Seal the joint between a servo motor's rear plate and its encoder cover, to IP54 and at about 100 °C. Both faces are flat crosses centred on the motor's axis: 80 mm over the arms, arms 52.5 wide, diagonal flats 81 apart, corners R2 on the cover and about R1 on the plate. The cover's rim is 3 mm wide and widens round four screw columns, 9.6 across, at radius 35.5 on the diagonals. At each column a land on the plate, 6.6 across, stops the cover 0.76 mm off the plate. Four lugs on the plate, one in each arm, 16 long and 2.5 high, stand 0.2 mm inside the rim to locate the cover. Screw recesses in the plate narrow its face to 2.2 mm at four places. The cover comes off for repairs. Output is 20,000 motors a year, with one seal each.

The lands fix the gap, so thickness is the main choice. A 1 mm sheet closed to 0.76 is squeezed by 24 %, enough to follow two machined or cast faces without the screws setting the pressure. Nitrile stands oil, though 100 °C is near its limit.

The outline follows the joint, so a steel-rule die cuts it from flat sheet in one stroke. Its inner edge stands 0.1 mm past the cover's 3 mm wall, which makes the band 3.1 mm wide. At the columns it is a ring about 1.2 mm wide round each land. Rubber keeps its volume, so the ring spreads from 1.2 to 1.2 / 0.76 = 1.58 mm, 0.19 mm each way. The holes are therefore 7.4 mm, 0.4 mm clear all round, which leaves 0.2 mm for the die's error, but nothing for a gasket that lies askew. Holes of 6.8 mm would be too tight: their ring, 1.5 mm wide, spreads about 0.24 mm each way into a gap of 0.1, and can be caught on a land and lift the cover. The plate's lugs, 0.1 mm inside the band, keep it from sliding, but by themselves they let it turn until it meets their ends, 8 mm from the middle of each arm. That is 0.1 / 8 × 35.5 = 0.44 mm at the lands, more than the whole gap. So the band also has a tab, 2 mm square, against each end of every lug. The tabs touch the lugs, because any play there would come out of the die's 0.2 mm. They are cut in the same stroke, lie inside the rim where nothing squeezes them, and hold the gasket in place while the cover goes on.

CAD program (CadQuery, mm):

```python
"""Cover gasket."""

from math import sqrt
import cadquery as cq

FRAME = 80
HALF = FRAME / 2
ARM = 52.5 / 2                  # half the width of each arm of the cross-shaped section
DIAGONAL = 81 / 2               # to the flats between the arms
STOP_D = 6.6                    # lands that the cover is screwed down on, so that they set the gasket's squeeze
GASKET_T = 1
COVER_WALL = 3
COVER_CORNER = 2
COVER_SCREW_R = 35.5
COLUMN_D = 9.6
LAND_GAP = 0.4                  # round each land, for the squeezed rubber to spread into
LUG_L = 16                      # lugs on the plate that locate the cover
TAB = 2                         # square tabs that touch the lugs' ends, so that the gasket can't turn


def cross():
    """The outside of the joint between plate and cover."""
    a, h, n = ARM, HALF, DIAGONAL * sqrt(2) - ARM
    quarter = [(h, a), (n, a), (a, n), (a, h)]
    points = [p for x, y in ((1, 1), (-1, 1), (-1, -1), (1, -1)) for p in [(x * u, y * v) for u, v in quarter][::x * y]]
    return cq.Workplane("XY").polyline(points).close().extrude(GASKET_T).edges("|Z").fillet(COVER_CORNER)


def cover_room(wall=COVER_WALL):
    """The inside of the cover at its rim, round the four screw columns."""
    column_d = COLUMN_D + 2 * (wall - COVER_WALL)
    columns = (
        cq.Workplane("XY")
        .polarArray(COVER_SCREW_R + 5, 45, 360, 4)
        .slot2D(10 + column_d, column_d)
        .extrude(GASKET_T)
    )
    return (
        cq.Workplane("XY")
        .rect(2 * (HALF - wall), 2 * (ARM - wall))
        .extrude(GASKET_T)
        .union(cq.Workplane("XY").rect(2 * (ARM - wall), 2 * (HALF - wall)).extrude(GASKET_T))
        .cut(columns)
        .edges("|Z")
        .filter(lambda e: min(abs(e.Center().x), abs(e.Center().y)) > ARM - wall - 0.01)
        .fillet(2)
    )


lands = (
    cq.Workplane("XY")
    .polarArray(COVER_SCREW_R, 45, 360, 4)
    .circle(STOP_D / 2 + LAND_GAP)
    .extrude(GASKET_T)
)

# the tabs, each rooted in the band
tab_span = 2 * (HALF - COVER_WALL - 0.1)
side_tabs = cq.Workplane("XY").rarray(tab_span, LUG_L + TAB, 2, 2).rect(2 * TAB, TAB).extrude(GASKET_T)
end_tabs = cq.Workplane("XY").rarray(LUG_L + TAB, tab_span, 2, 2).rect(TAB, 2 * TAB).extrude(GASKET_T)

gasket = cross().cut(cover_room(COVER_WALL + 0.1)).cut(lands).union(side_tabs).union(end_tabs)

result = gasket
```
